- Closes a toy quadcopter's body and four arms from below; 50,000 a year, dry use.
- Datum in mm: ground z = 0, nose toward −y.
- Upper frame: flat seam at z = 19. Rotor axes at x ±45, y ±44; arms lie 38° from x in front, 35° behind. Spigots 2.8 wide and 1.2 long, 22 and 32 inboard of each axis, take 1.4 screws from below. Posts reach into the hinge pockets and end at z = 10.0, 0.1 above the door's pins.
- Motors: 7 wide, faces at z = 16.2, 9.27 inboard; pinions 4.4 wide below. Main gears: 15.3 wide on the rotor axes, teeth from z = 13.2 to 15.0.
- Gear covers: meet at z = 13.5, but at z = 14.3 on both flanks from 6 to 11 inboard; their loops catch at z = 14.7, 9.1 outboard and 14.8 inboard.
- Circuit board: underside z = 13.6, needs air; screws at (7.8, −13.5), (−7.8, 6.5); switch knob at (6.7, −6).
- Battery door: 1.8 pins at y = 21, z = 9, out to x ±10.9.
- Searchlight ball: radius 7.2 at (0, −27, 11). Headlights: 4.8 wide at x ±7, on the seam.
- Crash: 24 N on one corner.

One moulding has to locate everything under the seam, so I mould it in PP, which bends in a crash. The flat seam is the main parting, and walls are 0.9 mm.

Each arm is a trough that becomes a closed box once screwed to the upper frame. Screw heads sit in pockets from below, on a 0.8 mm floor at z = 17. Above that floor, 3.3 mm sockets take the spigots.

A shelf with its top at z = 16.0 lies 0.2 mm under each motor, so the motor can't drop out. Its 5.2 mm hole clears the pinion. Barbs 0.5 mm deep hold the covers' loops.

Two bosses and two plain rests carry the board, over six vents of 1 x 3.4 mm. The hinge pockets are 2.0 mm wide and open upward, so the door's pins are laid in from inside. Two ribs stand 0.15 mm behind the ball's rim and take a push on the searchlight.

The part in CadQuery (millimetres):

```python
"""Lower frame."""

import math
import cadquery as cq

WALL = 0.8
BELLY_WALL = 0.9
DRAFT = 1
SHUT_OFF = 3  # the lean of edges at which the halves of a mould meet
PLAY = 0.1  # between mouldings that lie in each other
LATCH_PLAY = 0.15  # behind a barb that has caught
ARC = "arc"  # marks the middle point of an arc in an outline
ROTOR_X, ROTOR_Y = 45, 44
FRONT_SWEEP, REAR_SWEEP = 38, 35
SEAM = 19
MODULE = 0.3
GEAR_TEETH, PINION_TEETH, PINION_SHIFT = 49, 12, 0.3
MESH_PLAY = 0.03  # on the centre distance, for the mouldings' scatter; with it the backlash is 0.085
MOTOR_U = -MODULE * ((GEAR_TEETH + PINION_TEETH) / 2 + PINION_SHIFT) - MESH_PLAY
POD_R, POD_NECK_R, POD_TAIL_U, POD_TAIL_W = 9, 4.75, -14.8, 6.4
SHELF_R, SHELF_HOLE_D = 8.4, 5.2
CAP_SEAM = 13.5
CAP_STEP_U, CAP_STEP_L, CAP_STEP_H = -8.5, 5, 0.8
OUTER_LOOP_W, INNER_LOOP_W, LOOP_LEG, LOOP_TOP = 6, 4, 1, 16
BARB, BARB_TOP, BARB_H = 0.5, 14.7, 1
ARM_ENDS = [(-11, 3.4, 23, 14.5), (-44, 4.5, 25.3, 13.9)]
ARM_KNEE = 16.7
ARM_FLOOR = 15.1
ARM_RIB = 1.35
ARM_TUCK = 0.55
BOARD_SCREW_L = 4
SCREW_U, COUNTERBORE_D = (-22, -32), 3
PILOT_D, CLEARANCE_D, BOSS_D, SPIGOT_H, TIP_ROOM = 1.1, 1.7, 2.9, 1.2, 0.6
SCREW_SEAT = SEAM - SPIGOT_H - WALL
NOSE = [(0, -35.6, ARC), (9.6, -34.4), (13, -30.8, ARC), (14.4, -25), (14.2, -12)]
WAIST_X, TAIL_Y, FRAME_END = 12.2, 35, 33.3
FLANK = [(WAIST_X, 10.6), (15, 16.8), (14.9, 25), (14.2, FRAME_END)]
HEAD_LEVELS = [
    (SEAM, [*NOSE, (11.6, 1.5)]),
    (16, [(0, -35, ARC), (9.4, -33.7), (12.5, -30.3, ARC), (13.8, -24.6), (13.6, -12.8), (11, -1)]),
    (13, [(0, -33.5, ARC), (8.9, -32.1), (11.5, -29, ARC), (12.6, -24), (12.5, -13.8), (9.6, -5.5)]),
    (10.5, [(0, -31.2, ARC), (8.2, -29.8), (10.2, -27.3, ARC), (11, -23.3), (11, -14.6), (7.6, -9)]),
    (8.2, [(0, -27.8, ARC), (7.2, -26.6), (8.5, -24.8, ARC), (9, -22.3), (9, -15.4), (5, -11.5)]),
]
TRUNK_KNEE, BELLY_Z, TRUNK_END = 12, 8.6, [(26.6, 9), (29.4, SEAM)]
TRUNK_LEVELS = [
    (SEAM, [(WAIST_X, -19), *FLANK]),
    (TRUNK_KNEE, [(11.9, -18), (11.9, 10.7), (14.4, 17), (13.2, 33)]),
    (BELLY_Z, [(8.4, -17), (9, 11), (10.2, 17.4), (10.2, 25), (9.8, 32)]),
]
BELLY_PAD, BELLY_PAD_Y, BELLY_PAD_H = (14, 18, 3), -0.5, 0.2
VENTS, VENT_PITCH, VENT_W, VENT_L, VENT_Y = 6, 2.1, 1, 3.4, -15.2
PORT_D, PORT_Y = 1.2, -9.9
CHIN_R, CHIN_Y, CHIN_Z, CHIN_SLOT_W, CHIN_SLOT_TOP, CHIN_SLOT_Y = 8.2, -27, 11, 7.4, 15.7, -27.5
BALL_STOP_X, BALL_STOP_Z, BALL_STOP_LEAD = 2, 5.2, 0.3
LIGHT_X, LIGHT_TIP_Y, SOCKET_D, SOCKET_Y = 7, -37.6, 6.4, -35.9
LED_D, LED_L, LED_FLANGE_D, LED_FLANGE_T, LED_LEAD_W = 4.8, 4.4, 5.8, 0.9, 3.4  # 4.8 mm straw-hat LED
LED_FLANGE_Y = LIGHT_TIP_Y + LED_L
HINGE_Y = 21
HINGE_Z = 9
HINGE_D = 1.8
HINGE_PLAY = 0.1
LUG_X, LUG_W, LUG_Y, LUG_Z, HATCH_Y = 9.4, 2.5, (17.4, 23.7), 6.7, 17.8
LUG_STEP_Y, LUG_STEP_Z = 19, 7.6
SILL_T, SILL_TOP = 1.2, 11.5
BOARD_Z = 13.6
BOARD_T = 0.8
BOARD_SCREWS, BOARD_RESTS = [(7.8, -13.5), (-7.8, 6.5)], [(-8, -12), (8, 7)]
SWITCH_AT = (6.7, -6)
SWITCH_KNOB = 1.5
SWITCH_TRAVEL = 2
CORNERS = [("front left", 1, -1, -1, 100), ("front right", -1, -1, 1, 115), ("rear right", -1, 1, -1, 95), ("rear left", 1, 1, 1, 55)]


def lean(height, degrees=DRAFT):
    return height * math.tan(math.radians(degrees))


def arm_place(side, end):
    sweep = math.radians(REAR_SWEEP if end > 0 else FRONT_SWEEP)
    turn = math.degrees(math.atan2(end * math.sin(sweep), side * math.cos(sweep)))
    return cq.Location(cq.Vector(side * ROTOR_X, end * ROTOR_Y, 0), cq.Vector(0, 0, 1), turn)


ARMS = [arm_place(side, end) for _, side, end, _, _ in CORNERS]


def level(z):
    return cq.Workplane("XY", origin=(0, 0, z))


def station(y):
    return cq.Workplane("XZ", origin=(0, y, 0))


def outline(plane, half, inset=0.0):
    """A wire on the plane, symmetric about the plane's y axis; half runs upward on the right. inset moves it inward all round."""
    ring = [*half, *((-p[0], *p[1:]) for p in reversed(half) if p[0])]
    corners = [cq.Vector(*p[:2]) for p in ring]
    points = []
    for before, here, after in zip(corners[-1:] + corners, corners, corners[1:] + corners[:1]):
        first, second = (cq.Vector(a.y - b.y, b.x - a.x).normalized() for a, b in ((before, here), (here, after)))
        point = here + (first + second) * (inset / (1 + first.dot(second)))
        points.append((point.x, point.y))
    sketch = plane.moveTo(*points[-1 if ARC in ring[0] else 0])
    for k, point in enumerate(points):
        following = (k + 1) % len(ring)
        if ARC in ring[k]:
            sketch = sketch.threePointArc(point, points[following])
        elif ARC not in ring[following]:
            sketch = sketch.lineTo(*points[following])
    return sketch.wire()


def loft(outlines, ruled=False):
    return cq.Workplane(obj=cq.Solid.makeLoft([o.val() for o in outlines], ruled))


def block(x, y, z, draft=0):
    """A block between two values on each axis. With draft it narrows from its first z toward its second."""
    return (
        level(z[0])
        .moveTo(sum(x) / 2, sum(y) / 2)
        .rect(abs(x[1] - x[0]), abs(y[1] - y[0]))
        .extrude(z[1] - z[0], taper=draft)
    )


def turned(plane, profile):
    """A profile (r, height) turned about the plane's y axis."""
    return plane.polyline(profile).close().revolve(360, (0, 0, 0), (0, 1, 0))


def post(d, z, at=(0, 0), draft=DRAFT):
    """A round post or core pin, d across at its first z, that narrows toward its second."""
    return turned(
        cq.Workplane("XZ", origin=(*at, 0)),
        [(0, z[0]), (d / 2, z[0]), (d / 2 - lean(abs(z[1] - z[0]), draft), z[1]), (0, z[1])],
    )


def across(width):
    return (-width / 2, width / 2)


def pilot_hole(depth, at):
    """The cored hole for a thread-forming screw, from the point down, with a lead-in."""
    r, lead = PILOT_D / 2 + lean(depth, DRAFT) / 2, 0.2
    return turned(
        cq.Workplane("XZ", origin=at),
        [(0, 0), (r + lead, 0), (r, -lead), (r - lean(depth - lead), -depth), (0, -depth)],
    )


def pod_outline(z, inset=0.0):
    """The teardrop round the main gear and the motor."""
    r, tail = POD_R - inset, POD_TAIL_W / 2 - inset
    cos = (POD_R - POD_NECK_R) / -MOTOR_U
    sin = math.sqrt(1 - cos**2)
    neck = (r - tail * sin) / cos
    plane = cq.Workplane(cq.Plane((0, 0, z), (0, -1, 0), (0, 0, 1)))
    return outline(plane, [(tail, POD_TAIL_U + min(inset, WALL + 0.2)), (tail, -neck), (r * sin, -r * cos), (0, r, ARC)])


def arm_at(u):
    """Half width, top and bottom of an arm at u. Each arm is drawn about its rotor's axis, with u running outward along x, and ARMS puts it in place."""
    (u0, *near), (u1, *far) = ARM_ENDS
    return [a + (b - a) * (u - u0) / (u1 - u0) for a, b in zip(near, far)]


def lower_arm_body(wall=0.0):
    """The lower half of an arm without its pod; with a wall, the room inside."""
    sections = []
    for u, half, _, bottom in ARM_ENDS:
        side = half - wall - lean(SEAM - ARM_KNEE)
        if wall:
            points = [(side, ARM_FLOOR + wall), (half - wall, SEAM)]
        else:
            points = [(half - ARM_RIB, ARM_FLOOR), (half - ARM_RIB + 0.1, bottom), (half - ARM_TUCK, bottom), (side, ARM_KNEE), (half, SEAM)]
        sections.append(outline(cq.Workplane("YZ", origin=(u, 0, 0)), points))
    return loft(sections, ruled=True)


def pod_ring(wall=0.0):
    return loft([pod_outline(CAP_SEAM, wall + lean(SEAM - CAP_SEAM)), pod_outline(SEAM, wall)], ruled=True)


def cap_step(grow=0.0):
    """The raised part of the cap's seam on both flanks."""
    return block((CAP_STEP_U - CAP_STEP_L / 2 - grow, CAP_STEP_U + CAP_STEP_L / 2 + grow), across(2 * POD_R), (CAP_SEAM - 1, CAP_SEAM + CAP_STEP_H + grow))


LATCHES = [(POD_R + 0.1, 1, OUTER_LOOP_W), (POD_TAIL_U, -1, INNER_LOOP_W)]


def loop_window():
    """Where the cap's inner loop passes the arm's floor."""
    return block((POD_TAIL_U - WALL - BARB - 3 * PLAY, POD_TAIL_U), across(INNER_LOOP_W + 2 * PLAY), (BARB_TOP, LOOP_TOP + 0.5))


def loop_lane():
    """The strip of the pod's outer end along which the cap's outer loop slides."""
    return block((0, 2 * POD_R), across(OUTER_LOOP_W + 2 * lean(SEAM - CAP_SEAM, SHUT_OFF)), (SEAM, CAP_SEAM), SHUT_OFF)


def lower_arm():
    arm = lower_arm_body().union(pod_ring()).cut(pod_ring(BELLY_WALL)).cut(lower_arm_body(BELLY_WALL))
    # Shelf that keeps the motor in its sleeve, open round the pinion
    shelf = (
        pod_outline(ARM_FLOOR, WALL / 2)
        .extrude(BELLY_WALL)
        .intersect(block((POD_TAIL_U - 1, MOTOR_U + 1), across(2 * POD_R), (CAP_SEAM, SEAM)))
        .cut(level(CAP_SEAM).circle(SHELF_R).extrude(SEAM - CAP_SEAM))
        .cut(level(CAP_SEAM).moveTo(MOTOR_U, 0).circle(SHELF_HOLE_D / 2).extrude(SEAM - CAP_SEAM))
    )
    arm = arm.union(shelf).cut(cap_step(PLAY / 2))
    # A flat and a barb for each of the cap's loops
    arm = arm.cut(loop_window())
    arm = arm.union(block((POD_R - WALL + 0.1, LATCHES[0][0]), across(2 * OUTER_LOOP_W), (CAP_SEAM, SEAM), DRAFT).intersect(loop_lane()))
    for face, way, width in LATCHES:
        barb = [(face + way * out, BARB_TOP - down) for out, down in [(-0.4, 0), (-0.4, BARB_H), (-0.2, BARB_H), (BARB, 0.3), (BARB, 0)]]
        arm = arm.union(cq.Workplane("XZ").polyline(barb).close().extrude(width / 2 - LOOP_LEG - PLAY, both=True))
    # Screw seats, sunk from below
    for u in SCREW_U:
        arm = (
            arm.union(post(COUNTERBORE_D + 2 * BELLY_WALL + 0.2, (ARM_FLOOR + WALL / 2, SEAM), (u, 0)))
            .union(block((u - WALL, u + WALL), across(2 * arm_at(u)[0] - WALL), (ARM_FLOOR + WALL / 2, SEAM), DRAFT))
            .cut(post(COUNTERBORE_D + 0.1, (ARM_FLOOR, SCREW_SEAT), (u, 0)))
            .cut(level(SEAM).moveTo(u, 0).circle(CLEARANCE_D / 2).extrude(ARM_FLOOR - SEAM))
            .cut(level(SEAM).moveTo(u, 0).circle(BOSS_D / 2 + 2 * PLAY).extrude(-SPIGOT_H))
        )
    return arm


def light_seats():
    """The rooms of both headlights, with their flanges and leads."""
    r, flange, leads = (d / 2 + PLAY / 2 for d in (LED_D, LED_FLANGE_D, LED_LEAD_W))
    front, back = LED_FLANGE_Y - PLAY / 2, LED_FLANGE_Y + LED_FLANGE_T + LATCH_PLAY
    seat = turned(
        cq.Workplane("ZY", origin=(LIGHT_X, 0, SEAM)),
        [(0, LIGHT_TIP_Y), (r, LIGHT_TIP_Y), (r, front), (flange, front), (flange, back), (leads, back), (leads, back + 1.5), (0, back + 1.5)],
    )
    return seat.mirror("YZ", union=True)


def light_sockets():
    """The halves of the two rings round the headlights that lie below the seam."""
    r = SOCKET_D / 2
    rings = station(SOCKET_Y)
    for x in (LIGHT_X, -LIGHT_X):
        rings = rings.moveTo(x - r, SEAM).threePointArc((x, SEAM - r), (x + r, SEAM)).close()
    return rings.extrude(SOCKET_Y - LED_FLANGE_Y - 0.5)


LIGHT_BLOCK_X = (LIGHT_X - 0.5, LIGHT_X + LED_FLANGE_D / 2 + 2 * WALL)
LIGHT_BLOCK_Y = (NOSE[0][1], LED_FLANGE_Y + LED_FLANGE_T + PLAY + WALL)
HINGE_END = LUG_X + LUG_W - WALL


def hull(wall=0.0):
    """Head, trunk and chin of the lower frame; with a wall, the room inside."""
    head = loft([outline(level(z), half, wall * (1 + 0.9 * (k / 4) ** 2)) for k, (z, half) in enumerate(HEAD_LEVELS)])
    if wall:
        head = head.intersect(level(HEAD_LEVELS[-1][0] + wall).rect(100, 100).extrude(SEAM))
    trunk = loft(
        [outline(level(z + rise * wall), half, inset * wall) for (z, half), rise, inset in zip(TRUNK_LEVELS, (0, 0.45, 1), (1, 1, 0.45))],
        ruled=True,
    )
    r = CHIN_R - wall
    chin = (
        cq.Workplane("YZ", origin=(0, CHIN_Y, CHIN_Z))
        .moveTo(0, -r)
        .threePointArc((r * math.sqrt(0.5), -r * math.sqrt(0.5)), (r, 0))
        .lineTo(r + lean(SEAM - CHIN_Z), SEAM - CHIN_Z)
        .lineTo(0, SEAM - CHIN_Z)
        .close()
        .revolve(360, (0, 0, 0), (0, 1, 0))
    )
    return head.union(trunk).union(chin)


def chin_slot():
    """The slot in which the searchlight shows: round at both ends."""
    r = CHIN_SLOT_W / 2
    w = r + lean(CHIN_SLOT_TOP)
    top = station(CHIN_Y - 5).moveTo(0, CHIN_SLOT_TOP - r).circle(r).extrude(6)
    slot = (
        level(0)
        .moveTo(-w, CHIN_SLOT_Y - w)
        .lineTo(-w, CHIN_Y - 12)
        .lineTo(w, CHIN_Y - 12)
        .lineTo(w, CHIN_SLOT_Y - w)
        .threePointArc((0, CHIN_SLOT_Y), (-w, CHIN_SLOT_Y - w))
        .close()
        .extrude(CHIN_SLOT_TOP - r, taper=DRAFT)
    )
    return top.union(slot)


def belly_openings():
    """Vents, the barometer's port and the switch's slot."""
    vents = (
        cq.Workplane("XY", origin=(0, VENT_Y, BELLY_Z - 1))
        .rarray(VENT_PITCH, VENT_PITCH, VENTS, 1)
        .rect(VENT_W, VENT_L)
        .extrude(2.4)
    )
    port = level(BELLY_Z - 1).moveTo(0, PORT_Y).circle(PORT_D / 2).extrude(2.4)
    switch = level(BELLY_Z - 1).moveTo(*SWITCH_AT).rect(SWITCH_KNOB + 0.8, SWITCH_KNOB + SWITCH_TRAVEL + 0.8).extrude(2.4)
    return vents.union(port).union(switch)


def hatch():
    """The opening in the belly that the door fills."""
    return block(across(2 * LUG_X), (HATCH_Y, TAIL_Y + 5), (LUG_Z - 1, TRUNK_KNEE))


def behind_trunk():
    """What lies behind the lower frame's slanted end."""
    (y0, z0), (y1, z1) = TRUNK_END
    slope = (y1 - y0) / (z1 - z0)
    return (
        cq.Workplane("YZ")
        .polyline([(y0 - slope * z0, 0), (TAIL_Y + 5, 0), (TAIL_Y + 5, SEAM + 1), (y0 + slope * (SEAM + 1 - z0), SEAM + 1)])
        .close()
        .extrude(FLANK[-2][0] + 0.3, both=True)
    )


def hinge_pockets():
    width = HINGE_D + 2 * HINGE_PLAY
    return cq.Workplane("YZ").center(HINGE_Y, HINGE_Z + 1.5).slot2D(3 + width, width, 90).extrude(HINGE_END, both=True)


def make_lower_frame():
    # Saddles behind the headlights
    fittings = block(LIGHT_BLOCK_X, LIGHT_BLOCK_Y, (BELLY_Z, SEAM), DRAFT * 0.6).mirror("YZ", union=True)
    # Two ribs in the chin behind the nose pod's rim, which take a push on the searchlight
    face, foot = CHIN_Y + LATCH_PLAY, CHIN_Z - CHIN_R
    side_view = (
        cq.Workplane("YZ")
        .polyline([
            (face - lean(BALL_STOP_Z - foot), foot),
            (CHIN_Y + CHIN_R, foot),
            (CHIN_Y + CHIN_R, BALL_STOP_Z),
            (face + BALL_STOP_LEAD, BALL_STOP_Z),
            (face, BALL_STOP_Z - BALL_STOP_LEAD),
        ])
        .close()
        .extrude(CHIN_R, both=True)
    )
    for side in (1, -1):
        rib = block([side * BALL_STOP_X + x for x in across(WALL)], (CHIN_Y - 1, CHIN_Y + CHIN_R), (foot, CHIN_Z), DRAFT)
        fittings = fittings.union(rib.intersect(side_view))
    # Bosses and rests for the board
    for at in BOARD_SCREWS:
        fittings = fittings.union(post(BOSS_D + 0.2, (BELLY_Z - 0.5, BOARD_Z), at))
    for at in BOARD_RESTS:
        fittings = fittings.union(post(2 * WALL + 0.2, (BELLY_Z - 0.5, BOARD_Z), at))
    # Sill along the hatch, on which the open door stops
    fittings = fittings.union(block(across(2 * WAIST_X + 6), (HATCH_Y - SILL_T, HATCH_Y), (BELLY_Z, SILL_TOP), DRAFT))
    fittings = fittings.intersect(hull(WALL / 2))

    pad_l, pad_w, pad_r = BELLY_PAD
    pad = (
        cq.Workplane("XY", origin=(0, BELLY_PAD_Y, BELLY_Z))
        .placeSketch(cq.Sketch().rect(pad_l, pad_w).vertices().fillet(pad_r))
        .extrude(-BELLY_PAD_H, taper=45)
    )
    frame = hull().union(pad)
    arm_room, arm = lower_arm_body(BELLY_WALL).val(), lower_arm().val()
    for place in ARMS:
        frame = frame.cut(cq.Workplane(obj=arm_room.moved(place)))
    for place in ARMS:
        frame = frame.union(cq.Workplane(obj=arm.moved(place)))
    frame = (
        frame.union(light_sockets())
        .cut(hull(BELLY_WALL))
        .cut(behind_trunk())
        .union(fittings)
        .cut(light_seats())
        .cut(chin_slot())
        .cut(belly_openings())
        .cut(hatch())
    )
    # Lugs for the door, with pockets that are open from inside
    for side in (1, -1):
        frame = frame.union(block((side * LUG_X, side * (LUG_X + LUG_W)), LUG_Y, (HINGE_Z + 1.8, LUG_Z), DRAFT))
        frame = frame.cut(block((side * (LUG_X - 1), side * (LUG_X + LUG_W + 1)), (LUG_Y[0] - 1, LUG_STEP_Y), (LUG_Z - 1, LUG_STEP_Z), DRAFT))
    frame = frame.cut(hinge_pockets())
    for at in BOARD_SCREWS:
        frame = frame.cut(pilot_hole(BOARD_SCREW_L - BOARD_T + TIP_ROOM, (*at, BOARD_Z)))
    return frame


result = make_lower_frame()
```
